Two gel plates, 100 mm square, are clamped against this frame to form an inner buffer chamber. Origin: middle of the frame's foot; x forward, z up.
- The plates' faces stand at x = ±11.9. They are backed along y = ±43 and z = 4.5, with up to 200 N of clamp load.
- Seal with 4 mm silicone cord, 40 Shore A. Buffer must cover the gel at z = 90, and a pipette must reach both plates.
- Keep the front plate central.
- Tank: 101 mm wide at the foot; ±56 from x = 6 to 19; rim at z = 103. Under the hanging terminal a tower rises to z = 115.5, from y = 53 outward and x = -28 to 4.
- Upright M3 terminal at (1.9, -60), face z = 115, in a 4 x 4 mm insert that no finger can touch from below.
- Hanging terminal at (-2.6, 60): 6 mm hexagon, seated at z = 129.5, with an M3 stud upward.
- Carry a 0.25 mm platinum wire inside the chamber and one outside below it, clear of trapped gas.
- 70 °C; 10,000 a year.

The seal sets the section. At 23 mm thick, the frame leaves 0.4 mm to each plate. A groove 2.7 mm deep then squeezes the cord by 0.9 mm, or 22.5 %, if nothing yields; at 175 N the tank's wall and the clamp's pivot give way and leave 13 %, about 0.5 mm. The groove is 5 mm wide so that the cord can spread; twelve pairs of nibs pinch it to 3.6 mm, and its ends snap into round seats.

It is moulded in PC, which stays stiff at 70 °C. The halves of the mould form the seal faces and the 76 mm window. Slides core the uprights from outside, leaving 4.5 mm cheeks and a 3 mm web. The insert's boss hangs 4 mm into the channel at -y; standing free, it would trap the 15 mm of steel between boss and web. A rib therefore fills that space, out to the front cheek, and the slide draws straight out. Solid, rib and flange would be 7.5 mm thick and would sink, so a pocket 6 mm deep, formed from above like the insert's hole, keeps the walls to about 5 mm. The outer wire's hole runs down through the rib. A beam ties the uprights together; it is 3.5 mm thick and ends at z = 89.5, so a pipette passes on either side.

Flanges at two heights carry the terminals. One has a blind boss for the insert, the other a keyway 1 mm deep that stops the hexagon from turning. Ribs beside the front plate leave it 0.7 mm on each side.

The inner wire runs through two eyes. The outer one runs through drilled lugs, 4.2 mm below the roof where gas gathers.

CAD program (CadQuery, mm):

```python
"""Core."""

import math

import cadquery as cq

RIB_DRAFT = 1
SEAL_Y = 43  # the gaskets run up this line, and the plates are backed along it
RIDGE_X = 92
POST_Y = 60
RED_X = 75.5
LINK_X = 71
HEX_AF = 6
STUD_HOLE = 3.2
INSERT_D = 4
INSERT_HOLE = 6
BOSS_D = 8
BOSS_H = 7.5
POCKET_X, POCKET_Y, POCKET_W, POCKET_L = 4.4, 49, 4.4, 12  # keeps the walls of the boss's rib to about 5 mm
GEL_T = 6.5
CORE_T, CORE_HALF, WINDOW_HALF, SILL, SILL_SAG = 23, 50, 38, 11, 0.8
CHEEK, WEB = 4.5, 3  # walls of the channel round the core
LEFT_H, RIGHT_H, FLANGE_Y, FLANGE_T, FLANGE_LIP, LEFT_GUSSET, RIGHT_GUSSET = 115, 132, 65, 3.5, 1.5, 7, 15
HEX_SINK = 1  # a keyway stops the hanging post from turning
BEAM_Z, BEAM_H, BEAM_T = 82, 15, 3.5
GUIDE_Y, GUIDE_T, GUIDE_OUT, LEFT_TAPER, RIGHT_TAPER = 50.7, 3.5, 6, 5.5, 18
CORD_D = 4
SEAL_Z = 4.5
SEAL_R = 6
CORD_SQUEEZE, GROOVE_W, GROOVE_DEPTH = 0.9, 5, 2.7  # at 175 N, the tank's wall and the clamp's pivot give way and leave 13 % of squeeze
NIB_GAP, NIB_L, NIB_YS, NIB_HEIGHTS = 3.6, 4, (-30, -10, 10, 30), (18, 42, 66, 90)  # nibs that hold the cord in its groove
ANCHOR_L = 10  # each end of the cord snaps into a round seat with overhanging lips
WIRE_HOLE = 2
WIRE_X = 3.5
WIRE_TOP_Y = 43
WIRE_WEB_Z = 116
EYE_Y = 32
EYE_SIZE = 5
EYE_T = 2.5
ANODE_Z, LUG_Z, LUG_W, LUG_HOLE = 3, 0.8, 4.5, 1.5  # the anode hangs below the gas that gathers under the sill
SEAL_GAP = CORD_D - CORD_SQUEEZE - GROOVE_DEPTH
CORE_X = RIDGE_X - GEL_T - SEAL_GAP - CORE_T / 2
CHANNEL_Y, CHANNEL_Z = WINDOW_HALF + WEB, SILL - SILL_SAG - WEB
EYE_Z, LUG_Y = SILL + EYE_SIZE / 2, WINDOW_HALF


def seal_band(width):
    """A strip along the gasket's line."""
    outer, inner = (
        cq.Workplane("YZ")
        .center(0, SEAL_Z - grow + RIGHT_H)
        .rect(2 * (SEAL_Y + grow), 2 * RIGHT_H)
        .extrude(GROOVE_DEPTH)
        .edges("|X")
        .fillet(SEAL_R + grow)
        for grow in (width / 2, -width / 2)
    )
    return outer.cut(inner)


drilled = True

uprights = ((-1, LEFT_H, LEFT_GUSSET, LEFT_TAPER), (1, RIGHT_H, RIGHT_GUSSET, RIGHT_TAPER))
channel = CORE_T - 2 * CHEEK
lean = math.tan(math.radians(RIB_DRAFT))

left, right = (
    [
        (s * CORE_HALF, 0),
        (s * CORE_HALF, h - FLANGE_T - gusset),
        (s * (FLANGE_Y - FLANGE_LIP), h - FLANGE_T),
        (s * FLANGE_Y, h - FLANGE_T),
        (s * FLANGE_Y, h),
        (0, h),
    ]
    for s, h, gusset, _ in uprights
)
core = cq.Workplane("YZ").polyline(right + left[::-1]).close().extrude(CORE_T / 2, both=True)

# window, narrowest in the middle of the core
grow = CORE_T / 2 * lean
side, corner = WINDOW_HALF + grow, SILL - grow + grow * SILL_SAG / WINDOW_HALF
window = (
    cq.Workplane("YZ", origin=(-CORE_T / 2, 0, 0))
    .polyline([(0, SILL - SILL_SAG - grow), (side, corner), (side, RIGHT_H + 1), (-side, RIGHT_H + 1), (-side, corner)])
    .close()
    .extrude(CORE_T / 2, taper=RIB_DRAFT)
)
core = core.cut(window).cut(window.mirror("YZ"))

# channels round the outside
wide = (channel + 0.2) / 2
narrow = wide - CHANNEL_Z * lean
core = core.cut(
    cq.Workplane("XZ")
    .polyline([(-wide, 0), (wide, 0), (narrow, CHANNEL_Z), (-narrow, CHANNEL_Z)])
    .close()
    .extrude(CHANNEL_Y, both=True)
)
for s, h, _, taper in uprights:
    wide = (channel + 0.8) / 2
    narrow = wide - (FLANGE_Y - CHANNEL_Y) * lean
    core = core.cut(
        cq.Workplane("XY")
        .polyline([(-wide, s * FLANGE_Y), (wide, s * FLANGE_Y), (narrow, s * CHANNEL_Y), (-narrow, s * CHANNEL_Y)])
        .close()
        .extrude(h - FLANGE_T)
    )
    # guide that runs in the tank's recess and keeps the cassette in line
    back, front, top = channel / 2 + 0.8, CORE_T / 2, h - FLANGE_T - 2
    guide = (
        cq.Workplane("XY")
        .polyline(
            [
                (back, s * (CORE_HALF - 1)),
                (front, s * (CORE_HALF - 1)),
                (front, s * GUIDE_Y),
                (front + GUIDE_OUT, s * (GUIDE_Y + 0.2)),
                (front + GUIDE_OUT, s * (GUIDE_Y + GUIDE_T - 0.2)),
                (back, s * (GUIDE_Y + GUIDE_T)),
            ]
        )
        .close()
        .extrude(top)
    )
    slope = (
        cq.Workplane("XZ")
        .polyline([(front + 0.5, top), (front + GUIDE_OUT, top - taper), (front + GUIDE_OUT, top)])
        .close()
        .extrude(FLANGE_Y, both=True)
    )
    core = core.union(guide.cut(slope))

# cross beam, and two eyes for the cathode
core = core.union(cq.Workplane("XY", origin=(0, 0, BEAM_Z)).box(BEAM_T, 2 * WINDOW_HALF + 2, BEAM_H))
eyes = [(EYE_Y, EYE_Z), (-EYE_Y, EYE_Z)]
core = core.union(
    cq.Workplane("YZ")
    .pushPoints(eyes)
    .rect(EYE_SIZE, EYE_SIZE + 1)
    .extrude(EYE_T / 2, both=True)
    .cut(cq.Workplane("YZ").pushPoints(eyes).circle(WIRE_HOLE / 2).extrude(EYE_T, both=True))
)

# two lugs for the anode, drilled through
core = core.union(
    cq.Workplane("XY", origin=(0, 0, CHANNEL_Z))
    .workplane(invert=True)
    .pushPoints([(0, LUG_Y), (0, -LUG_Y)])
    .rect(LUG_W, WEB)
    .extrude(CHANNEL_Z - LUG_Z, taper=RIB_DRAFT)
)
if drilled:
    core = core.cut(cq.Workplane("XZ").center(0, ANODE_Z).circle(LUG_HOLE / 2).extrude(CHANNEL_Y, both=True))

# gasket grooves, wide enough for the cord to spread, but for the nibs and the seats at their ends
groove = (
    seal_band(GROOVE_W)
    .cut(
        cq.Workplane("YZ")
        .pushPoints([(0, z) for z in NIB_HEIGHTS])
        .rect(2 * CORE_HALF, NIB_L)
        .extrude(GROOVE_DEPTH)
    )
    .cut(
        cq.Workplane("YZ")
        .pushPoints([(y, SEAL_Z) for y in NIB_YS])
        .rect(NIB_L, 2 * GROOVE_W)
        .extrude(GROOVE_DEPTH)
    )
    .union(seal_band(NIB_GAP))
)
for s, h, *_ in uprights:
    groove = groove.cut(
        cq.Workplane("YZ")
        .center(s * SEAL_Y, h - ANCHOR_L + RIGHT_H)
        .rect(2 * GROOVE_W, 2 * RIGHT_H)
        .extrude(GROOVE_DEPTH)
    )
groove = groove.translate((CORE_T / 2 - GROOVE_DEPTH, 0, 0))
core = core.cut(groove).cut(groove.mirror("YZ"))
seat_x = CORE_T / 2 - GROOVE_DEPTH + NIB_GAP / 2
for s, h, *_ in uprights:
    core = core.cut(
        cq.Workplane("XY", origin=(0, 0, h - ANCHOR_L))
        .pushPoints([(seat_x, s * SEAL_Y), (-seat_x, s * SEAL_Y)])
        .circle(NIB_GAP / 2)
        .extrude(ANCHOR_L)
    )

# blind boss for the upright post
boss = cq.Solid.makeCone(
    BOSS_D / 2 - 0.1, BOSS_D / 2, BOSS_H - FLANGE_T, pnt=cq.Vector(RED_X - CORE_X, -POST_Y, LEFT_H - BOSS_H)
)
core = core.union(cq.Workplane(obj=boss))

# rib from the boss to the web and the front cheek, so that no steel of the slide is trapped, and its pocket from above
rear, cheek = RED_X - CORE_X - BOSS_D / 2, (channel + 0.8) / 2
core = core.union(
    cq.Workplane("XY", origin=(0, 0, LEFT_H - BOSS_H))
    .polyline([(rear - 0.2, -POST_Y), (cheek, -POST_Y), (cheek, -CHANNEL_Y), (rear - 0.6, -CHANNEL_Y)])
    .close()
    .extrude(BOSS_H - FLANGE_T)
)
core = core.cut(
    cq.Workplane("XY", origin=(POCKET_X, -POCKET_Y, LEFT_H))
    .workplane(invert=True)
    .rect(POCKET_W, POCKET_L)
    .extrude(INSERT_HOLE, taper=RIB_DRAFT)
)
core = core.cut(
    cq.Workplane("XY", origin=(RED_X - CORE_X, -POST_Y, LEFT_H)).circle(INSERT_D / 2).extrude(-INSERT_HOLE)
)

# keyway and hole for the hanging post, and holes for the wires
post = cq.Workplane("XY", origin=(LINK_X - CORE_X, POST_Y, RIGHT_H - FLANGE_T))
core = core.cut(post.rect(HEX_AF + 0.2, 2 * (FLANGE_Y - POST_Y)).extrude(HEX_SINK))
core = core.cut(post.circle(STUD_HOLE / 2).extrude(FLANGE_T))
for place in ((0, -WIRE_TOP_Y, LEFT_H), (WIRE_X, WIRE_TOP_Y, RIGHT_H)):
    core = core.cut(cq.Workplane("XY", origin=place).circle(WIRE_HOLE / 2).extrude(-BOSS_H))  # through the rib too
core = core.cut(
    cq.Workplane("XZ", origin=(WIRE_X, CHANNEL_Y, WIRE_WEB_Z)).circle(WIRE_HOLE / 2).extrude(WEB + 1)
)

result = core
```
